Left half of a toy robot's head and torso, 200,000 a year. Millimetres: x left from the joint, y back from the waist's axis, z up from a datum 170 under the crown.

- Right half: 2.3 screws, bosses meeting at x/y/z 14/-33.5/146, 6/34/140, 0/28/73; 2.4 press pins at y/z -29.3/64.6, -31.3/104.5.
- Waist: collar radius 31; flange radius 34, z 59.6 to 61.1; stop at 21 degrees.
- Drive peg: 4 across, x 12.6, z 75.2, 79 N fore and aft.
- Arm axle: 16 across, z 94, x 24.3 to 34.3; lugs 3 wide, radius 10.1; travel -17 to +28 degrees.
- Speaker 27, ear ring 36 with 2.4 pegs at y -16.1 and 16.1: z 128.5.
- Visor 80 x 50.5, y -44.5, z 127.5, leaning 13 degrees; board 60 x 26, 13 behind and 4.5 lower.
- Crown cover 50 wide, y -37 to 39.
- Battery rails: x 28, z 145.5 to 147.
- Chest unit 49 wide, z 67.4 to 93.5; its fin at x 13.6 reaches back to y -16.8.
- Brow tab 8 x 4.6, y -43.2.
- Switch 11.5 x 5.6, its face 2.8 in from y 34.9, z 109, facing 45 degrees down.

Nearly everything inside is held between two halves, so this shell is drawn sideways, and every rib, boss and bearing runs along x. It is moulded in ABS with a 1.3 mm skin.

The waist's flange gets a groove with 0.5 mm of float above and below, so the band steadies the torso without carrying it. A 3 mm lug in the groove is the twist stop.

The peg's 79 N goes into a channel 4.2 mm wide. Two ribs that fan out to about 22 mm brace it to the torso wall, one along its roof and one along its underside. With the roof's fan alone the walls would be too weak: they would hang from the roof, 1.6 mm thick, and the peg bears 2.5 mm below it, so 79 x 2.5 = 198 N mm would fall on some 5 mm of wall. That is 93 MPa, and ABS yields at about 45. The lower fan, z 73.7 to 75.2 and 12 mm wide at x 12.9, holds the walls' other edge. Its middle lies 0.75 mm below the load, so it takes 79 x 2.5 / 3.25 = 61 N, and the walls see 61 x 0.75 = 46 N mm, or 21 MPa. The peg's slot is cut through this fan only as far as x 16, as the peg reaches x 15.4 at full twist. Each jaw beside the slot thus carries the load on an arm of 3.4 mm: 207 N mm on a section of 4.8 x 1.5 mm, or 36 MPa, with the channel's wall left out of the sum.

The arm's bearing is a tube 9.8 mm deep, tapered like the axle so that it leaves the mould, with 0.2 mm of play. Arcs cut in its mouth stop the lugs.

Slotted ribs with flared mouths take the board and the battery rails, so both slide in from the side. The speaker sits in a low ring behind a 22 mm port. Screw bosses have tapered 1.95 mm pilots.

The model, in CadQuery:

```python
"""Body left."""

import math
import cadquery as cq

WALL, SKIN = 1.5, 1.3  # of the mechanism's mouldings, and of the shells
GAP = 0.2  # between mouldings that pass or run on each other
PRESS = 0.05  # interference on the seam's press pins
GLUE = 0.1  # play in a solvent-bonded seat
X, Y, Z = cq.Vector(1, 0, 0), cq.Vector(0, 1, 0), cq.Vector(0, 0, 1)
SCREW_PILOT = 1.85
BOSS_D = 4.6
FACE_LEAN, FACE_DRAFT, FACE_Y, FACE_Z = 13, 0.7, -44.5, 127.5
SNOUT = [(FACE_Y, 43, 99, 156, 15, FACE_LEAN), (-36, 42.8, 97.9, 158, 13, 11), (-27.5, 42.6, 96.8, 161.8, 10, 8),
         (-18.5, 42.4, 95.9, 166.2, 7, 5), (-9.5, 42.2, 95.3, 169, 4.5, 2)]
SKULL_Y, SKULL_Z, SKULL, SKULL_FLAT = 0, 132.5, (42, 45, 37.3), 3
VISOR_W = 80
VISOR_H = 50.5
VISOR_BACK = 2.9
COVER_W, COVER_FRONT, COVER_BACK, COVER_R = 50, -37, 39, 18
LEDGE_W, LEDGE_BACK = 1.4, 34  # the rebate that the cover lies in
TONGUE_W = 10
TAB_Y = -43.2
TAB_W = 8
TAB_L = 4.6
TAB_FOOT = 153
EAR_Z = 128.5
EAR_R = 18
EAR_SEAT = 36.5
EAR_PEG_R = 16.1
EAR_PEG_D = 2.4
SWITCH_Y, SWITCH_Z, SWITCH_LEAN, KNOB, SWITCH_TRAVEL, OVERTRAVEL = 34.9, 109, 45, 5.4, 3, 0.5
SWITCH_BODY = (11.5, 5.6, 5)
SWITCH_DEPTH = 2.8
BOX_TOP = 147
RAIL_X = 28
RAIL_RIB_Y = 13
BOARD_W = 60
BOARD_T = 1.2
BOARD_DEPTH = 13
BOARD_UP = -4.5
BOARD_RIB = 8
SPEAKER_D = 27
SPEAKER_PORT = 22
BAND_R, BAND_Z, BAND_H = 38, 57.5, 9
TORSO_R, NECK_R, NECK_Z = 35, 29.5, 110
CHEST = [(24.6, 67.4), (24.6, 78.5), (8.5, 93.5)]  # half of the frame's outline, x and z
CHEST_BACK, CHEST_FIN_X, CHEST_RIBS = -16.8, 13.6, (75, 82.2)  # two fins behind the chest unit bear on these ribs of each half
GATE_PAD = (33, 56.8)  # y and z, under the band
BODY_SCREWS = [(-33.5, 146, 14), (34, 140, 6), (28, 73, 0)]  # y, z, and x where the two bosses meet
SEAM_PINS = [(-29.3, 64.6), (-31.3, 104.5)]
SEAM_PIN_D = 2.4
SHOULDER_X, SHOULDER_Z, BARREL_R, BARREL_L, BOSS_BLEND = 44.6, 94, 12.5, 20, 1.3
ARM_HIGH = 28
ARM_LOW = -17
AXLE_D = 16
AXLE_END = 24.3
LUG_W = 3
LUG_R = 10.1
LUG_L = 2.5
BEARING_END, BOSS_END = AXLE_END + GAP, SHOULDER_X - BARREL_L / 2 - 0.3
COLLAR_R = 31
FLANGE_R = 34
FLANGE_Z = 59.6
FLANGE_FLOAT = 0.5
STOP_W = 3
SLIDER_PEG = 4
PEG_Z = 75.2
CHANNEL_X = 11.9


def sin(a):
    return math.sin(math.radians(a))


def cos(a):
    return math.cos(math.radians(a))


def tan(a):
    return math.tan(math.radians(a))


def polar(r, a):
    return r * cos(a), r * sin(a)


def peg(at, way, d, length, draft=0.6):
    """A boss, pin or hole that starts with diameter d and narrows along way (a negative draft widens it)."""
    if draft:
        solid = cq.Solid.makeCone(d / 2, d / 2 - length * tan(draft), length, cq.Vector(at), way)
    else:
        solid = cq.Solid.makeCylinder(d / 2, length, cq.Vector(at), way)
    return cq.Workplane(obj=solid)


def rib(at, way, across, w, h, length, draft=0.6):
    """A rib or pocket, w along across by h, that narrows along way."""
    less = 2 * length * tan(draft)
    return (
        cq.Workplane(cq.Plane(at, across, way))
        .rect(w, h)
        .workplane(offset=length)
        .rect(w - less, h - less)
        .loft(ruled=True)
    )


def flared(at, way, across, w0, w1, h, length):
    """A gusset or a lead-in, h thick with draft, whose width along across runs from w0 to w1."""
    return (
        cq.Workplane(cq.Plane(at, across, way))
        .rect(w0, h)
        .workplane(offset=length)
        .rect(w1, h + 2 * length * tan(0.6))
        .loft(ruled=True)
    )


def block(x0, x1, y0, y1, z0, z1, plane="XY"):
    return cq.Workplane(plane).transformed(offset=(x0, y0, z0)).box(x1 - x0, y1 - y0, z1 - z0, centered=False)


def both_sides(half):
    return half + [(-x, z) for x, z in reversed(half)]


def lead_in(at, way, d, size=0.3):
    """The chamfer at the mouth of a hole of diameter d."""
    return cq.Workplane(obj=cq.Solid.makeCone(d / 2 + size, d / 2 - 0.1, size + 0.1, cq.Vector(at), way))


FACE = cq.Plane((0, FACE_Y, FACE_Z), X, (0, -cos(FACE_LEAN), -sin(FACE_LEAN)))
BOARD = cq.Plane(FACE.toWorldCoords((0, BOARD_UP, -BOARD_DEPTH - BOARD_T)), X, FACE.zDir)
SWITCH = cq.Plane((0, SWITCH_Y, SWITCH_Z), X, (0, cos(SWITCH_LEAN), -sin(SWITCH_LEAN)))


def head_section(y, half, low, high, flat, lean):
    """One row of the head: a flat top and bottom, leaning for draft, that run into an ellipse."""
    plane, b = cq.Plane((0, y, (low + high) / 2), X, (0, -cos(lean), -sin(lean))), (high - low) / 2
    if y == FACE_Y:
        plane = plane.rotated((0, FACE_DRAFT, 0))
    fall = tan(2) * min(half, b)
    fine = [(flat * k / 40, b) for k in range(40)] + [(flat + (half - flat) * sin(k), b * cos(k)) for k in range(91)]
    fine = [cq.Vector(u, v * (1 - fall / b * u / half * 1.4)) for u, v in fine]
    run = [0]
    for p, q in zip(fine, fine[1:]):
        run.append(run[-1] + (q - p).Length)
    quarter = [fine[0]]
    for k in range(1, 7):
        s = run[-1] * k / 7
        i = sum(r <= s for r in run) - 1
        quarter.append(fine[i] + (fine[i + 1] - fine[i]) * ((s - run[i]) / (run[i + 1] - run[i])))
    points = [*quarter, cq.Vector(half, 0), *(cq.Vector(p.x, -p.y) for p in reversed(quarter))]
    ways = [cq.Vector(way, -1.4 * fall / half).normalized() * (run[-1] / 7) for way in (1, -1)]
    curve = cq.Edge.makeSpline(points, tangents=ways, parameters=list(range(15)), scale=False)
    return cq.Wire.assembleEdges([curve, cq.Edge.makeLine(points[-1], points[0])]).moved(cq.Location(plane))


def head_body(inset=0.0):
    """The head's left half as a solid that lies inset under the skin."""
    rows = [(y, half - inset, low + inset, high - inset, flat, lean) for y, half, low, high, flat, lean in SNOUT]
    a, b, c = (v - inset for v in SKULL)
    rows += [(SKULL_Y + b * sin(t), a * cos(t), SKULL_Z - c * cos(t), SKULL_Z + c * cos(t), SKULL_FLAT * cos(t) ** 2, 0) for t in (0, 13, 26, 39, 52, 65, 77, 88)]
    return cq.Workplane(obj=cq.Solid.makeLoft([head_section(*row) for row in rows])).clean()


def torso_radius(z):
    return TORSO_R + (NECK_R - TORSO_R) * (z - BAND_Z - BAND_H) / (NECK_Z - BAND_Z - BAND_H)


def half_turned(points):
    return cq.Workplane("YZ").polyline([(-r, z) for r, z in points]).close().revolve(180, (0, 0, 0), (0, 1, 0))


def cover_outline(less=0.0):
    return (
        cq.Workplane("XY", origin=(0, (COVER_FRONT + COVER_BACK) / 2, BOX_TOP + 1))
        .rect(COVER_W - 2 * less, COVER_BACK - COVER_FRONT - 2 * less)
        .extrude(70)
        .edges("|Z")
        .fillet(COVER_R - less)
    )


def body_openings():
    """The windows that both body halves share at their seam: visor, crown, chest, brow tab, switch knob and waist."""
    visor = cq.Workplane(FACE).workplane(offset=-SKIN - 1).slot2D(VISOR_W, VISOR_H).extrude(SKIN + 51)
    chest = cq.Workplane("XZ", origin=(0, -15, 0)).polyline(both_sides(CHEST)).close().offset2D(0.1, "intersection").extrude(85)
    knob = block(-(KNOB + SWITCH_TRAVEL) / 2 - OVERTRAVEL, (KNOB + SWITCH_TRAVEL) / 2 + OVERTRAVEL, -KNOB / 2 - GAP, KNOB / 2 + GAP, -SWITCH_DEPTH - 1, 60, SWITCH)
    return [visor, cover_outline(), chest,
            block(-TAB_W / 2 - 0.1, TAB_W / 2 + 0.1, TAB_Y - TAB_L / 2 - 0.1, TAB_Y + TAB_L / 2 + 0.1, TAB_FOOT + 0.5, 220),
            knob, peg((0, 0, 0), Z, 2 * COLLAR_R + 0.6, BAND_Z + 5.7, 0),
            *[rib((0, -40, CHEST[0][1] + 1), way, Y, 40, 2.7, CHEST[0][0] - 2) for way in (X, -X)]]  # the chest's sill has draft


def cover_ledge():
    """The rebate under the left edge of the crown's opening. It follows the cover's lower edge, and is level across, for the mould's core."""
    r, x = COVER_R - GAP, COVER_W / 2 - COVER_R
    edge = [(x + r * sin(a), COVER_FRONT + COVER_R - r * cos(a)) for a in range(20, 91, 10)] + [(x + r, y) for y in range(-14, 20, 5)]
    edge += [(x + r * cos(a), y) for a in range(0, 90, 10) if (y := COVER_BACK - COVER_R + r * sin(a)) < LEDGE_BACK]
    head = head_body(SKIN).val()
    seat = []
    for u, y in edge:
        upright = cq.Edge.makeLine(cq.Vector(u, y, SKULL_Z), cq.Vector(u, y, 200))
        seat.append((y, max(v.Z for v in upright.intersect(head).Vertices()) - u * tan(0.6)))
    rims = []
    for u in (0, 40):
        lean = u * tan(0.6)
        top, low = ([cq.Vector(u, y, z + rise) for y, z in seat] for rise in (lean, -WALL - lean + 0.3))
        nose = [cq.Vector(u, COVER_FRONT - LEDGE_W - lean, z) for z in (top[0].z - 0.2, low[0].z - 0.2)]
        rims.append(cq.Wire.assembleEdges([
            cq.Edge.makeSpline(top),
            cq.Edge.makeLine(top[-1], low[-1]),
            cq.Edge.makeSpline(low),
            cq.Edge.makeLine(low[0], nose[1]),
            cq.Edge.makeLine(nose[1], nose[0]),
            cq.Edge.makeLine(nose[0], top[0]),
        ]))
    return (
        cq.Workplane(obj=cq.Solid.makeLoft(rims, True))
        .cut(cover_outline(LEDGE_W).translate((0, 0, -10)))
        .cut(block(-1, TONGUE_W / 2 + 0.4, -50, 0, BOX_TOP, 180))
    )


def shoulder_bore():
    """The axle's bearing, tapered like the axle, with the arcs that its stop lugs run in."""
    arcs = cq.Sketch()
    for lean in (ARM_LOW, ARM_HIGH):
        arcs = arcs.rect(LUG_W, 30, angle=-lean)
    for way in (1, -1):
        arcs = arcs.polygon([(0, 0), polar(way * 15, 90 - ARM_HIGH), polar(way * 15, 90 - ARM_LOW), (0, 0)])
    arcs = arcs.circle(LUG_R + GAP, mode="i").clean()
    return (
        cq.Workplane("YZ", origin=(BOSS_END - LUG_L, 0, SHOULDER_Z))
        .placeSketch(arcs)
        .extrude(LUG_L + 3)
        .union(peg((BEARING_END - 1, 0, SHOULDER_Z), X, AXLE_D + GAP - 2 * (BOSS_END - BEARING_END + 1) * tan(0.6), BOSS_END - BEARING_END + 4, -0.6))
    )


def body_bulk(inset):
    """Head, torso and shoulder boss of the left half as one solid, inset under the skin and open below the band."""
    low = BAND_Z + BAND_H - 3
    return (
        head_body(inset)
        .cut(block(-60, 60, -60, 60, -inset, 10, FACE.rotated((0, FACE_DRAFT, 0))))
        .union(half_turned([(0, low), (torso_radius(low) - inset, low), (NECK_R - inset, NECK_Z), (0, NECK_Z)]))
        .union(peg((20, 0, SHOULDER_Z), X, 2 * (BARREL_R - 0.5 - inset), BOSS_END - inset - 20, 1))
        .union(peg((20, 0, EAR_Z), X, 2 * (EAR_R + 0.3 - inset), EAR_SEAT - inset - 20, 1))
    )


top, sill, groove = BAND_Z + BAND_H, FLANGE_Z - FLANGE_FLOAT, FLANGE_Z + WALL + FLANGE_FLOAT
mid_wall = body_bulk(SKIN / 2)  # the left half to the middle of its wall

band = (
    cq.Sketch()
    .polygon([(0, BAND_Z - 4.5), (BAND_R, BAND_Z + 0.3), (BAND_R, top - 0.5), (TORSO_R, top), (NECK_R, NECK_Z), (0, NECK_Z), (0, BAND_Z - 4.5)])
    .vertices(">X")
    .fillet(1)
)
torso = (
    cq.Workplane("YZ")
    .placeSketch(band)
    .revolve(180, (0, 0, 0), (0, -1, 0))
    .union(peg((20, 0, SHOULDER_Z), X, 2 * (BARREL_R - 0.5), BOSS_END - 20, 1))
)
torso = torso.edges("%BSPLINE").fillet(BOSS_BLEND)

skin = (
    head_body()
    .faces("<Y")
    .edges("%BSPLINE")
    .fillet(1.1)
    .union(torso)
    .union(peg((20, 0, EAR_Z), X, 2 * (EAR_R + 0.3), EAR_SEAT - 20, 1))
    .cut(peg((EAR_SEAT, 0, EAR_Z), X, 2 * (EAR_R + 0.3), 10, -1))
)

room = body_bulk(SKIN).cut(peg((EAR_SEAT - SKIN, 0, EAR_Z), X, 2 * (EAR_R + 0.3 + SKIN), 10, -1))
# the groove round the cage's flange
room = room.union(half_turned([(0, BAND_Z - 3), (COLLAR_R, BAND_Z - 3), (COLLAR_R, sill - 0.15), (FLANGE_R + 0.6, sill + 0.1), (FLANGE_R + 0.6, groove - 0.1),
                               (COLLAR_R, groove + 0.15), (COLLAR_R, groove + 1.4), (BAND_R - 2, groove + 2.1), (BAND_R - 2, top - 2), (TORSO_R - 2, top - 1.4), (0, top - 1.4)]))

ribs = peg((BEARING_END, 0, SHOULDER_Z), X, AXLE_D + 2.4, BOSS_END - BEARING_END, -0.7)
ribs = ribs.union(rib(FACE.toWorldCoords((31, 0, -VISOR_BACK - 0.85)), X, FACE.zDir, 1.2, 60, 14, -0.6))
for up in (BOARD_RIB, -BOARD_RIB):
    ribs = ribs.union(rib(BOARD.toWorldCoords((BOARD_W / 2 - 3.5, up, BOARD_T / 2)), X, BOARD.zDir, 5.5, 1.3, 18, -0.6))
ribs = ribs.cut(block(0, BOARD_W / 2 - 1.4, -20, 20, -0.1, BOARD_T + 0.1, BOARD))
ribs = ribs.cut(flared(BOARD.toWorldCoords((BOARD_W / 2 - 3.6, 0, BOARD_T / 2)), X, BOARD.zDir, BOARD_T + 2, BOARD_T, 40, 1))
for y in (RAIL_RIB_Y, -RAIL_RIB_Y):
    ribs = ribs.union(rib((COVER_W / 2 + 0.2, y, BOX_TOP - 0.75), X, Y, 1.3, 7, 16, -0.6))
ribs = ribs.cut(block(0, RAIL_X - 1.1, -20, 20, BOX_TOP - WALL - 0.1, BOX_TOP + 0.1))
ribs = ribs.cut(flared((COVER_W / 2 + 0.1, 0, BOX_TOP - WALL / 2), X, Z, WALL + 1.6, WALL, 40, 0.7))
for z in CHEST_RIBS:
    ribs = ribs.union(flared((CHEST_FIN_X - 3.5, CHEST_BACK + 2.2, z), X, Y, 1.6, 4.1, SKIN, 2))
    ribs = ribs.union(rib((CHEST_FIN_X - 1.5, CHEST_BACK + 2.2, z), X, Y, 4.1, SKIN + 4 * tan(0.6), 22, -0.6))
length, width, height = SWITCH_BODY
middle = SWITCH.toWorldCoords((0, 0, -SWITCH_DEPTH - height / 2))
ribs = (
    ribs.union(rib(SWITCH.toWorldCoords((length / 2 - 2, 0, -(SWITCH_DEPTH + height + 1.3) / 2)), X, SWITCH.yDir, width + 2.6, SWITCH_DEPTH + height + 1.3, 30, -0.6))
    .cut(rib(middle, X, SWITCH.yDir, width + 0.35, height + 0.35, length / 2 + 0.1))
    .cut(rib(middle, X, SWITCH.yDir, width - 0.8, height, 34))
    .union(rib((0, TAB_Y + 1, TAB_FOOT - 2.7), X, Y, 1.5, 5, 38, -0.6))
    .union(cover_ledge())
    .intersect(mid_wall)
)

# what the two body halves have in common, on the left side
openings = body_openings()
shell = skin.cut(room)
for opening in openings:
    shell = shell.cut(opening)
shell = (
    shell.union(ribs)
    .cut(openings[4])
    .union(block(0, 3, GATE_PAD[0] - 1.5, GATE_PAD[0] + 1.5, GATE_PAD[1], BAND_Z + 0.5))
    .union(block(COLLAR_R + 0.5, FLANGE_R + 1, -STOP_W / 2, STOP_W / 2, sill - 0.5, groove + 0.5))  # the waist's stop
    .cut(shoulder_bore())
)
for way in (1, -1):
    shell = shell.cut(peg((EAR_SEAT + 1, way * EAR_PEG_R, EAR_Z), -X, EAR_PEG_D + GLUE, 4, 0))

# what the bosses along the seam may fill: the left half to the middle of its wall, and the band above its groove
seam_room = mid_wall.union(half_turned([(0, BAND_Z + 4.5), (BAND_R - 1, BAND_Z + 4.5), (BAND_R - 1, BAND_Z + 7.5), (0, BAND_Z + 7.5)]))

fittings = cq.Workplane()
for y, z, x in BODY_SCREWS:
    fittings = (
        fittings.union(peg((x, y, z), X, BOSS_D, 40, -0.6))
        .cut(peg((x, y, z), X, SCREW_PILOT + 0.1, 40, 0.55))
        .cut(lead_in((x, y, z), X, SCREW_PILOT + 0.1))
    )
for y, z in SEAM_PINS:
    fittings = (
        fittings.union(peg((0, y, z), X, SEAM_PIN_D + 2, 30, -0.6))
        .cut(peg((0, y, z), X, SEAM_PIN_D - PRESS, 16))
        .cut(lead_in((0, y, z), X, SEAM_PIN_D - PRESS))
    )
# the channel that the waist slider's peg works in, braced to the wall along its roof and its underside
fittings = fittings.union(rib((CHANNEL_X, 0, PEG_Z + 1.2), X, Y, SLIDER_PEG + 3.4, 5.8, 24, -0.6))
fittings = fittings.union(flared((CHANNEL_X + 1, 0, PEG_Z + 3.2), X, Y, SLIDER_PEG + 3, 27, 1.1, 23))
fittings = fittings.union(flared((CHANNEL_X + 1, 0, PEG_Z - WALL / 2), X, Y, 12, 25, WALL, 23))  # the walls would yield if only the roof held them
# the slot is open below only as far as the peg reaches
slot = rib((CHANNEL_X, 0, PEG_Z - 1), X, Y, SLIDER_PEG + GAP, 7, 24, 0.6).cut(rib((16, 0, PEG_Z - 3), X, Y, 9, 6, 24, -0.6))
fittings = fittings.cut(slot).intersect(seam_room)

part = shell.union(fittings)
# the speaker's seat and port
part = (
    part.union(peg((EAR_SEAT - 0.8, 0, EAR_Z), -X, SPEAKER_D + 2.6, 3, 0))
    .cut(peg((EAR_SEAT - SKIN, 0, EAR_Z), -X, SPEAKER_D + GAP, 3, 0))
    .cut(peg((EAR_SEAT + 1, 0, EAR_Z), -X, SPEAKER_PORT, 3, 0))
)

result = part
```
